- Needed: 120 a year, one for the top and one for the bottom corner of a hinged guard door.
- Job: give the door a lasting bearing on its fixed pivot. The door itself is a pan of 2 mm steel sheet.
- Datum: the pivot's axis, vertical, 9.95 mm in diameter.
- The door's side face lies 14 mm from the axis and its front face 13 mm, both measured to the outside. The folds have a 2 mm inside radius.
- The pan's end wall is square to the axis and has a 10.5 mm hole. At the bottom the pivot reaches 10 mm into the door, end wall included.
- Behind the axis 37 mm are free.
- Load: up to 1.4 kN sideways when the door swings into its stop.

On the bare 2 mm wall, 1.4 kN would press with 1,400 / (10 × 2) = 70 MPa on a thin edge and wear the hole oval. A 6 mm S235 block brings that down to 23 MPa. Wall and block together take 8 of the 10 mm that the lower pivot offers.

The block is laser-cut from plate and welded into the corner; S235 welds readily to the door's sheet. Its 10 mm bore is reamed, because a laser-cut hole is too rough to turn on.

The outline is 42 x 29 mm. One edge lies 12 mm from the axis, flat against the inside of the side wall, and locates the block. The front edge stays 9 mm from the axis, 2 mm short of the front sheet, so that it clears the fold. The two corners away from the side wall have a 3 mm radius. The same piece serves top and bottom.

CAD program (OpenSCAD, mm):

```openscad
// Pivot block.
// Lies in a corner of the door; its bore runs on the pivot screw below, and on the pivot pin above.

$fn = 96;

PLATE_T = 6;
SHEET_T = 2;
PIVOT_EDGE = 14;
PIVOT_DEPTH = 13;
PIVOT_D = 10;

LENGTH = 30;
WIDTH = 20;
CORNER_R = 3;

module outline() {
    edge = PIVOT_EDGE - SHEET_T;
    low = 2 * SHEET_T - PIVOT_DEPTH;
    hull() {
        // square corners on the left
        translate([-edge, low])
            square([edge, WIDTH - low]);
        // round corners on the right
        for (y = [low + CORNER_R, WIDTH - CORNER_R])
            translate([LENGTH - CORNER_R, y])
                circle(r = CORNER_R);
    }
}

module pivot_block() {
    difference() {
        translate([0, 0, -PLATE_T / 2])
            linear_extrude(PLATE_T)
                outline();
        translate([0, 0, -PLATE_T])
            cylinder(d = PIVOT_D, h = 2 * PLATE_T);
    }
}

pivot_block();
```
